This is the floor of a wheeled toy robot, 20,000 a year. With z up from the table and x back from the case's seam, the case stands on it at z 16.5, on an oval 73 mm ahead, 71.5 behind and 82 to each side, held by four 2.9 mm screws from below at (−56, ±13) and (50, ±34), into a frame at z 21.5; two drives with 40 × 10 mm wheels at (−24, ±47.5) are screwed down at z 15.5, y ±25.9 and ±36.9, x −54.5 and −6.5 at −y, −41.5 and 6.5 at +y; an 18 mm castor's 22 mm rim seats at x 53, z 6.5; a 69 × 37.4 × 19 mm battery, plugged in above at x 10.5, goes in from below at x −5.5, under 2 mm foam squeezed to 1.4, and is shut in by an 89 × 41.4 × 1.8 mm door with two captive 2.2 × 13 mm screws at x −45.7 and 34.7; a circuit board is screwed on at (19, ±25), z 38. Loads reach 33 N a wheel and 47 N on the castor; no 5 mm rod may enter beside a wheel.

So many seats in one floor call for a moulding: ABS, with a 2.5 mm wall, parted at the shoulder that carries the case. Above it a lip of half the wall's thickness rises 2.5 mm inside the case and centres it.

The battery bay is a box with 1.5 mm walls, open below, and doubles as the backbone. Ribs run from it to the drives' posts, the castor and the outer wall, so wheel loads don't bend the flat floor. A 36 mm window in its roof gives access to the battery's plug.

The castor's rim bears on a shoulder, which takes the 47 N. Eight crush ribs, 0.25 mm tight on the diameter, only keep it from falling out.

Wheel slots leave 1.5 mm beside the tyre. At the slot's ends the gap is 4.7 mm at the underside and closes to 1.5 mm.

The model, in FreeCAD:

```python
"""Base dish."""

import math

import FreeCAD as App
import Part
from FreeCAD import Vector

WALL = 2.5  # shells and base
DRAFT = 0.6  # degrees on ribs, bosses and wells
GAP = 0.15  # between the lip and the case
BODY_ROWS = [(3, 67, 67, 76), (30, 78, 74, 86), (60, 83, 76, 89), (90, 81, 74, 87), (120, 72, 67, 79), (150, 53, 54, 60), (175, 27, 35, 34)]
BIG = (2.9, 2.3, 3.2, 5.8)
SMALL = (2.2, 1.7, 2.4, 4.6)
WELL_D, WELL_WALL, WELL_FLOOR = 6.2, 1.6, 2
SEAL_T = 2
FLOOR_Z, BASE_Z, BASE_EDGE = BODY_ROWS[0][0], 16.5, 2.5
BASE_LIP = 2.5  # the inner half of the wall rises into the shells
FRAME_Z = 21.5
FRONT_SCREW, REAR_SCREW = (-56, 13), (50, 34)
LABEL, LABEL_Y = (50, 18, 0.3), 31  # field for the rating label
PACK_L, PACK_W, PACK_H = 69, 37.4, 19  # two 18650 cells
BAY_X, BAY_ROOM, BAY_WALL = -5.5, 0.3, 1.5  # the pack's bay opens downward
PLUG_X, BAY_WINDOW = 10.5, 36  # the pack's plug hangs in the middle of a square window in the roof, for finger and thumb
DOOR_L, DOOR_W, DOOR_T, DOOR_PLAY = 89, 41.4, 1.8, 0.3
DOOR_SCREW_X, DOOR_BOSS, DOOR_SINK = 40.2, 8, 2.2
DOOR_SCREW_L = 13
DOOR_WAIST = 7.5
SQUEEZE = 0.7  # foam is fitted at this share of its thickness
AXLE_X, CASTOR_X = -24, 53
CASTOR_D = 18
CASTOR_H = 9.5
CASTOR_OUT = 6.5
CASTOR_RIM = 22
SOCKET_WALL, CRUSH_RIBS, CRUSH_D, CRUSH = 1.8, 8, 1.6, 0.25  # straight ribs in the drafted socket, drawn as moulded, and their interference on the diameter
WHEEL_D, WHEEL_W, TRACK, WHEEL_GAP = 40, 10, 95, 1
MODULE = 0.5
PINION_TEETH = 12
GEAR_TEETH = 40
CENTRES = MODULE * (PINION_TEETH + GEAR_TEETH) / 2
CASE_T = 20.2
FOOT_X = 24
FOOT_Y = -4.5
FOOT_T = 3
FOOT_PITCH = 11
KEY_L, KEY_T = 4.8, 1.4  # a key of the base stands in each foot
RUN = 0.2
MOTOR_BOARD_AT = (19, 0, 38)
MOTOR_HOLES = [(-25, 0), (25, 0)]
FRONT, REAR = -1, 1
SIDES = (-1, 1)  # left, right


def sin(degrees):
    return math.sin(math.radians(degrees))


def cos(degrees):
    return math.cos(math.radians(degrees))


def tan(degrees):
    return math.tan(math.radians(degrees))


def girth(z, inset=0):
    """Front depth, rear depth and half width of the body at a height, on one smooth curve through its rows."""
    def size(z, k):
        return sum(row[k] * math.prod((z - other[0]) / (row[0] - other[0]) for other in BODY_ROWS if other is not row) for row in BODY_ROWS)
    return [size(z, k) - inset * math.hypot(1, size(z + 0.5, k) - size(z - 0.5, k)) for k in (1, 2, 3)]


def loop(point, count):
    """A smooth closed outline through point(angle) at even angles."""
    curve = Part.BSplineCurve()
    curve.interpolate(
        Points=[point(360 * k / count) for k in range(count)],
        PeriodicFlag=True,
        Parameters=[float(k) for k in range(count + 1)],
    )
    return Part.Wire([curve.toShape()])


def waist(z, inset=0, at=None):
    """The body's outline at height z, laid at another height if one is given."""
    front, rear, half = girth(z, inset)
    return loop(lambda a: Vector((rear if cos(a) > 0 else front) * cos(a), half * sin(a), z if at is None else at), 16)


def body(inset=0):
    low, high = BODY_ROWS[0][0], BODY_ROWS[-1][0]
    return Part.makeLoft([waist(low + (high - low) * k / 8, inset) for k in range(9)], True, False, False, 8)


def pillar(diameter, length):
    """A drafted round: its tip on z = 0, its root below."""
    return Part.makeCone(diameter / 2 + length * tan(DRAFT), diameter / 2, length, Vector(0, 0, -length))


def pilot(screw, depth):
    """The drafted hole of a tapping screw, from z = 0 down, with a lead-in."""
    r = screw[1] / 2 + 0.04
    hole = Part.makeCone(r - depth * tan(DRAFT), r, depth - 0.3, Vector(0, 0, -depth))
    return hole.fuse(Part.makeCone(r, r + 0.3, 0.3, Vector(0, 0, -0.3)))


def post(screw, length):
    """A screw boss: its tip on z = 0, its root below. The pilot goes as deep as its core pin can."""
    return pillar(screw[3], length).cut(pilot(screw, min(length, 10.5 * screw[1])))


def outline(width, height, z, radius=0.0):
    """A rectangle round the z axis, with round corners if a radius is given."""
    x, y = width / 2 - radius, height / 2 - radius
    corners = [(x, y), (-x, y), (-x, -y), (x, -y)]
    if not radius:
        return Part.makePolygon([Vector(cx, cy, z) for cx, cy in corners + corners[:1]])
    arcs = [Part.makeCircle(radius, Vector(cx, cy, z), Vector(0, 0, 1), 90 * k, 90 * k + 90) for k, (cx, cy) in enumerate(corners)]
    edges = []
    for k, arc in enumerate(arcs):
        before = arcs[k - 1]
        edges += [Part.makeLine(before.valueAt(before.LastParameter), arc.valueAt(arc.FirstParameter)), arc]
    return Part.Wire(edges)


def rib(width, thick, length, over=0.0, radius=0.0):
    """A drafted rib or block that has these sizes on z = 0; its root lies below, its tip so far over."""
    sections = []
    for z in (-length, over):
        grow = -2 * z * tan(DRAFT)
        corner = radius - (length + z) * tan(DRAFT) if radius else 0
        sections.append(outline(width + grow, thick + grow, z, corner))
    return Part.makeLoft(sections, True, True)


def rod(diameter, low, high):
    return Part.makeCylinder(diameter / 2, high - low, Vector(0, 0, low))


def slot(width, height, low, high, radius=None):
    """An opening with round corners, or with round ends if no radius is given."""
    if radius:
        wire = outline(width, height, low, radius)
    else:
        r = height / 2
        x = width / 2 - r
        wire = Part.Wire([
            Part.makeLine(Vector(-x, -r, low), Vector(x, -r, low)),
            Part.Arc(Vector(x, -r, low), Vector(x + r, 0, low), Vector(x, r, low)).toShape(),
            Part.makeLine(Vector(x, r, low), Vector(-x, r, low)),
            Part.Arc(Vector(-x, r, low), Vector(-x - r, 0, low), Vector(-x, -r, low)).toShape(),
        ])
    return Part.Face(wire).extrude(Vector(0, 0, high - low))


DECK_Z = FLOOR_Z + WALL
AXLE_Z = WHEEL_D / 2
CASE_Y = TRACK / 2 - WHEEL_W / 2 - WHEEL_GAP - CASE_T
FEET = [
    Vector(AXLE_X - side * (end * FOOT_X - CENTRES / 2), side * (CASE_Y + CASE_T / 2), AXLE_Z + FOOT_Y)
    for side in SIDES for end in SIDES
]
FOOT_SCREWS = [foot + Vector(0, half * FOOT_PITCH / 2, 0) for foot in FEET for half in SIDES]  # through the drive's gear case and its lid, since the wheel overhangs both
BASE_SCREWS = [(x, side * y) for x, y in (FRONT_SCREW, REAR_SCREW) for side in SIDES]
CASTOR = Vector(CASTOR_X, 0, CASTOR_OUT)
PACK_Z = FLOOR_Z + DOOR_T
ROOF_Z = PACK_Z + PACK_H + SEAL_T * SQUEEZE
BAY_L, BAY_W = PACK_L + 2 * BAY_ROOM, PACK_W + 2 * BAY_ROOM
DOOR_SEAT = FLOOR_Z + DOOR_SINK + DOOR_T
DOOR_SCREWS = [Vector(BAY_X + way * DOOR_SCREW_X, 0, DOOR_SEAT) for way in (FRONT, REAR)]
DOOR_BOSS_H = DOOR_SCREW_L - DOOR_T + 2.5
MOTOR_POSTS = [Vector(MOTOR_BOARD_AT[0] - y, MOTOR_BOARD_AT[1] + x, MOTOR_BOARD_AT[2]) for x, y in MOTOR_HOLES]


def bay(wall=0.0):
    """The room for the pack, the door and the door's bosses; or what lies within a wall round it."""
    room = rib(BAY_L + 2 * wall, BAY_W + 2 * wall, ROOF_Z + wall - FLOOR_Z, radius=0.8 + wall).translated(Vector(0, 0, ROOF_Z + wall))
    room = room.multiFuse([
        slot(DOOR_L + 2 * (DOOR_PLAY + wall), DOOR_W + 2 * (DOOR_PLAY + wall), FLOOR_Z, PACK_Z + wall, 4 + DOOR_PLAY + wall),
        slot(2 * (DOOR_SCREW_X + DOOR_PLAY + wall) + DOOR_BOSS, DOOR_BOSS + 2 * (DOOR_PLAY + wall), PACK_Z, DOOR_SEAT + wall),
    ])
    return room.translated(Vector(BAY_X, 0, 0))


def deck_rib(start, end, top):
    """A rib on the base's floor, along x or y between two places."""
    blade = rib(abs(end[0] - start[0]) or 1.3, abs(end[1] - start[1]) or 1.3, top - DECK_Z)
    return blade.translated(Vector((start[0] + end[0]) / 2, (start[1] + end[1]) / 2, top))


def base_openings():
    chord = 2 * math.sqrt((WHEEL_D / 2) ** 2 - (AXLE_Z - DECK_Z) ** 2)
    return [
        *[slot(chord + 3, WHEEL_W + 3, FLOOR_Z, DECK_Z, 2).translated(Vector(AXLE_X, side * TRACK / 2, 0)) for side in SIDES],
        pillar(CASTOR_RIM + 0.4, CASTOR_OUT).translated(CASTOR),
        pillar(CASTOR_D + RUN, CASTOR_H).translated(CASTOR + Vector(0, 0, CASTOR_H)),
        *[rod(BIG[2], -WELL_FLOOR, 0).translated(Vector(x, y, FRAME_Z)) for x, y in BASE_SCREWS],
        *[pillar(WELL_D, FRAME_Z).translated(Vector(x, y, FRAME_Z - WELL_FLOOR)) for x, y in BASE_SCREWS],
        slot(BAY_WINDOW, BAY_WINDOW, ROOF_Z, ROOF_Z + BAY_WALL, 2).translated(Vector(PLUG_X, 0, 0)),
    ]


lip, top, seat = WALL / 2 + GAP / 2, BASE_Z + BASE_LIP, AXLE_Z + FOOT_Y

ribs = []
for x, y, _ in FEET:  # they tie the drives' posts to the bay and, where they pass the wheels, to the wall
    reach = 90 if abs(x - AXLE_X) > WHEEL_D / 2 else abs(y) + FOOT_PITCH / 2
    ribs.append(deck_rib((x, math.copysign(BAY_W / 2 - 2, y)), (x, math.copysign(reach, y)), seat - 2))
for y in (-FRONT_SCREW[1], FRONT_SCREW[1]):
    ribs.append(deck_rib((-75, y), (BAY_X, y), seat - 2))
ribs.append(deck_rib((BAY_X, 0), (75, 0), seat - 2))  # bay, castor and wall
ribs.append(deck_rib(MOTOR_POSTS[0], MOTOR_POSTS[1], ROOF_Z - 2))  # the motor board's posts and the bay
ribs = ribs[0].multiFuse(ribs[1:]).common(body(WALL / 2))

base = body().common(Part.makeBox(200, 200, BASE_Z, Vector(-100, -100, 0)))
base = base.makeFillet(BASE_EDGE, [e for e in base.Edges if e.CenterOfMass.z < FLOOR_Z + 0.1])
base = base.fuse(Part.Face(waist(BASE_Z, lip)).extrude(Vector(0, 0, BASE_LIP)))
base = base.cut(Part.makeLoft([waist(DECK_Z, WALL), waist(11, WALL), waist(BASE_Z, WALL), waist(BASE_Z, WALL - 0.05, at=top)], True, True))
base = base.fuse(bay(BAY_WALL))
base = base.fuse(ribs).removeSplitter()

solids, holes = [], []
for foot in FEET:
    solids.append(rib(KEY_L, KEY_T, seat - DECK_Z, over=FOOT_T - 0.5).translated(foot))
for place in FOOT_SCREWS:
    solids.append(pillar(BIG[3], seat - DECK_Z).translated(place))
    holes.append(pilot(BIG, seat - DECK_Z).translated(place))
for x, y in BASE_SCREWS:
    solids.append(pillar(WELL_D + 2 * WELL_WALL, FRAME_Z - DECK_Z).translated(Vector(x, y, FRAME_Z)))
for place in MOTOR_POSTS:
    solids.append(post(SMALL, MOTOR_BOARD_AT[2] - DECK_Z).translated(place))
for place in DOOR_SCREWS:  # a thread that has come out of its pilot lies free in the wider hole before it
    free = DOOR_WAIST - DOOR_T
    solids.append(pillar(SMALL[3], DOOR_BOSS_H - 0.5).translated(place + Vector(0, 0, DOOR_BOSS_H)))
    holes.append(pillar(SMALL[2], free).translated(place + Vector(0, 0, free)))
    thread = pilot(SMALL, DOOR_SCREW_L - DOOR_WAIST + 1).rotated(Vector(0, 0, 0), Vector(1, 0, 0), 180)
    holes.append(thread.translated(place + Vector(0, 0, free)))
# the castor's rim bears on the socket's shoulder, so no screw takes a landing
solids.append(rod(CASTOR_RIM + 2 * SOCKET_WALL + 0.4, DECK_Z - CASTOR_OUT, 2).translated(CASTOR))
solids.append(pillar(CASTOR_D + 2 * SOCKET_WALL, CASTOR_H).translated(CASTOR + Vector(0, 0, CASTOR_H)))
base = base.multiFuse(solids).removeSplitter()

holes.append(Part.makeBox(*LABEL, Vector(-LABEL[0] / 2, LABEL_Y - LABEL[1] / 2, FLOOR_Z)))
base = base.cut(holes)
base = base.cut(bay())
base = base.cut(base_openings())

crush_rib = Part.makeCone(CRUSH_D / 4, CRUSH_D / 2, 1.5)  # lead-in
crush_rib = crush_rib.fuse(rod(CRUSH_D, 1.5, CASTOR_H))
crush_rib = crush_rib.translated(Vector((CASTOR_D - CRUSH + CRUSH_D) / 2, 0, 0))
base = base.multiFuse([
    crush_rib.rotated(Vector(0, 0, 0), Vector(0, 0, 1), 360 * k / CRUSH_RIBS).translated(CASTOR)
    for k in range(CRUSH_RIBS)
])

result = base.removeSplitter()
Part.show(result)
```
